- Carries a drone's motor at the end of its arm, and houses the speed controller below it.
- Datum: the motor's upright axis and the arm's level axis.
- The motor is 66 mm across, seated 6 mm above the arm's axis, with four M3 threads on a 30 mm circle. Its three leads come down 23.5 mm beyond its axis.
- The arm ends in a split sleeve, 27.96 mm outside, from 83 to 48 mm short of the motor's axis. A plug inside has M3 threads in both flanks, 65 mm from that axis.
- The controller measures 32 x 15 x 11 mm and must shed heat. Two supply leads and a signal lead reach it through the arm, with plugs up to 5 mm across.
- Crews change motors on site with hand keys.
- Thrust 40 N, and up to 50 N on a full battery; torque up to 1.2 N m. Spray and splashes.
- 800 a year.

Heat and stiffness both point to metal, and 800 a year can be milled from solid 6061-T6 without a casting die.

A 66 mm round tray matches the motor. Its 2 mm roof has the four motor holes and a slot for the leads. The controller sticks to the roof's underside between the screw heads, so its heat goes into metal that the rotor's air cools. The bay is 13.5 mm deep for an 11 mm controller and open below, so plugs and motor screws are reached from there. Four lobes, tapped M2.5, take a cover.

Towards the arm the tray blends into a 33 mm barrel with a 28 mm bore. A 1.5 mm slit and an M3 lug underneath close it on the sleeve. The slit is cut by an 80 mm saw, its centre stopping 70 mm short of the motor's axis and 51 mm below the arm's. That centre passes 24.5 mm below the lug, which leaves room for an arbor's collar of up to 48 mm. For a slit within 2 mm of the same length, a 50 mm saw's centre would pass only 6.5 mm below the lug, and its bore alone is 13 mm wide, so the collar would hit the lug. Holes in both flanks pass screws into the arm's plug, which set the motor upright and hold the pod if the clamp slips. An 11 mm passage lets the leads and their plugs through.

CAD program (build123d, mm):

```python
"""Motor pod."""

import math
from build123d import *

M3_CLEAR = 3.4
POD_MOUTH, POD_FLOOR, POD_NECK, POD_BLEND_END = -83, -47, -45, -28
POD_BORE, BARREL_D, BARREL_FLATS = 28, 33, 32
TRAY_D, TRAY_TOP, TRAY_BOTTOM, TRAY_WALL, POD_BLEND = 66, 6, -9.5, 2, 6.5
LUG_X, LUG_Z, LUG_W, LUG_R, LUG_FOOT = -74, -22, 12, 4.5, 18
SLIT_W, SLIT_SAW_D, SLIT_SAW_AT = 1.5, 80, (-70, -51)  # so far down, the arbor's collar clears the lug
POD_WAY = 11
POD_WAY_Z = -2.5
POD_HOLLOW_D, POD_HOLLOW_END = 22, -40
LOCATOR_X = -65
COVER_SCREW_R = 29
COVER_LOBE_D = 7
PHASE_SLOT = (23.5, 12, 6)  # place, length, width
MOTOR_PCD = 30
UP = (Align.CENTER, Align.CENTER, Align.MIN)
CUT = Mode.SUBTRACT


def polar(r, angle, across=0.0):
    """The point r out along a line at that angle, and so far to its left."""
    c, s = math.cos(math.radians(angle)), math.sin(math.radians(angle))
    return (r * c - across * s, r * s + across * c)


def ring_of(r, count, start=0):
    return [polar(r, start + 360 * k / count) for k in range(count)]


def outline(points):
    with BuildSketch(mode=Mode.PRIVATE) as sketch:
        Polygon(*points, align=None)
    return sketch.sketch


def corners_near(sketch, *points):
    return [sketch.vertices().sort_by_distance((*p, 0))[0] for p in points]


MOTOR_SCREWS = ring_of(MOTOR_PCD / 2, 4, 45)
COVER_SCREWS = ring_of(COVER_SCREW_R, 4, 45)
PITCH = {2.5: 0.45, 3: 0.5, 4: 0.7}
POINT = 1 / math.tan(math.radians(59))  # height of a drill's point over its radius


def tapped(d, depth):
    """A blind tapped hole along +z: the thread, two pitches of pilot and the drill's point."""
    r, end = (d - PITCH[d]) / 2, depth + 2 * PITCH[d]
    return Solid.revolve((Plane.XZ * outline([(0, 0), (d / 2, 0), (d / 2, depth), (r, depth), (r, end), (0, end + r * POINT)])).face(), 360, Axis.Z)


def pod_section(with_tray):
    """The pod seen along the arm: barrel and lug, and further out the tray blended to them."""
    with BuildSketch(mode=Mode.PRIVATE) as section:
        Circle(BARREL_D / 2)
        Rectangle(BARREL_FLATS, BARREL_D + 2, mode=Mode.INTERSECT)
        Rectangle(LUG_W, LUG_R - LUG_Z, align=(Align.CENTER, Align.MAX))
        fillet(corners_near(section, (-LUG_W / 2, -15), (LUG_W / 2, -15)), POD_BLEND)
        if with_tray:
            with Locations((0, (TRAY_TOP + TRAY_BOTTOM) / 2)):
                Rectangle(TRAY_D + 2, TRAY_TOP - TRAY_BOTTOM)
            fillet(corners_near(section, *[(side * 14.5, z) for side in (-1, 1) for z in (TRAY_TOP, TRAY_BOTTOM)]), POD_BLEND)
    return section.sketch


def pod_plan():
    """The pod from above: the barrel, and two flanks that run tangent into the round tray."""
    knee = (POD_NECK + 1.6, BARREL_FLATS / 2)
    angle = math.degrees(math.atan2(knee[1], knee[0]) - math.acos(TRAY_D / 2 / math.hypot(*knee)))
    touch = polar(TRAY_D / 2, angle)
    with BuildSketch(mode=Mode.PRIVATE) as plan:
        with BuildLine():
            Polyline(touch, knee, (POD_MOUTH, knee[1]), (POD_MOUTH, -knee[1]), (knee[0], -knee[1]), (touch[0], -touch[1]))
            ThreePointArc(touch, (TRAY_D / 2, 0), (touch[0], -touch[1]))
        make_face()
        fillet(corners_near(plan, knee, (knee[0], -knee[1])), POD_BLEND)
    return plan.sketch


def pod_bay():
    """The speed controller's bay, with four lobes for the cover's screws"""
    with BuildSketch(mode=Mode.PRIVATE) as bay:
        Circle(TRAY_D / 2 - TRAY_WALL)
        with Locations(*COVER_SCREWS):
            Circle(COVER_LOBE_D / 2, mode=CUT)
        fillet([v for v in bay.vertices() if min(abs(v.X), abs(v.Y)) > 5 and math.hypot(v.X, v.Y) > COVER_SCREW_R + 1], 4.5)
    return bay.sketch


def lug_relief():
    """What is taken off the keel ahead of and behind the pinch lug."""
    keel, foot = -BARREL_D / 2, LUG_Z - LUG_R
    bends = [(LUG_X - LUG_R - 2, keel), (LUG_X - LUG_R - 0.5, foot), (LUG_X + LUG_R + 1, foot), (LUG_X + LUG_FOOT - LUG_R, keel)]
    with BuildSketch(mode=Mode.PRIVATE) as relief:
        Polygon((POD_MOUTH - 10, keel), *bends, (POD_BLEND_END + 2, keel), (POD_BLEND_END + 2, foot - 2), (POD_MOUTH - 10, foot - 2), align=None)
        fillet(corners_near(relief, bends[1], bends[2]), LUG_R)
        fillet(corners_near(relief, bends[0], bends[3]), POD_BLEND)
    return relief.sketch


SCOOP_R = TRAY_D / 2 + 1
COVER_THREAD = 6

with BuildPart() as pod:
    extrude(Plane.YZ.offset(POD_MOUTH) * pod_section(False), POD_NECK - POD_MOUTH, dir=(1, 0, 0))
    extrude(Plane.YZ.offset(POD_NECK) * pod_section(True), TRAY_D / 2 + 1 - POD_NECK, dir=(1, 0, 0))
    for z, way in ((TRAY_TOP, 1), (TRAY_BOTTOM, -1)):  # scoops round the motor and the cover
        revolve(Plane.XZ * outline([(0, z), (SCOOP_R, z), (SCOOP_R + 20, z + way * 20), (0, z + way * 20)]), Axis.Z, mode=CUT)
    extrude(pod_plan(), 40, both=True, mode=Mode.INTERSECT)
    extrude(Plane.XZ * lug_relief(), 20, both=True, mode=CUT)
    with Locations(Plane.YZ.offset(POD_MOUTH)):
        Cylinder(POD_BORE / 2, POD_FLOOR - POD_MOUTH, align=UP, mode=CUT)
        with Locations((0, POD_WAY_Z)):
            Cylinder(POD_HOLLOW_D / 2, POD_HOLLOW_END - POD_MOUTH, align=UP, mode=CUT)
            Cylinder(POD_WAY / 2, -POD_MOUTH - 10, align=UP, mode=CUT)
    extrude(Pos(0, 0, TRAY_BOTTOM) * pod_bay(), TRAY_TOP - TRAY_WALL - TRAY_BOTTOM, dir=(0, 0, 1), mode=CUT)
    with BuildSketch(Plane.XY.offset(TRAY_TOP)):
        with Locations(*MOTOR_SCREWS):
            Circle(M3_CLEAR / 2)
        with Locations((PHASE_SLOT[0], 0)):
            SlotOverall(*PHASE_SLOT[1:], rotation=90)
    extrude(amount=-TRAY_WALL, mode=CUT)
    with Locations(*[(x, y, TRAY_BOTTOM) for x, y in COVER_SCREWS]):
        add(tapped(2.5, COVER_THREAD), mode=CUT)
    with BuildSketch(Plane.XZ):  # the saw's slit
        SlotCenterPoint((SLIT_SAW_AT[0] - 20, SLIT_SAW_AT[1]), SLIT_SAW_AT, SLIT_SAW_D)
    extrude(amount=SLIT_W / 2, both=True, mode=CUT)
    with Locations(*[Plane((x, 0, z), z_dir=(0, 1, 0)) for x, z in ((LUG_X, LUG_Z), (LOCATOR_X, 0))]):
        Cylinder(M3_CLEAR / 2, 40, mode=CUT)

result = pod.part
```
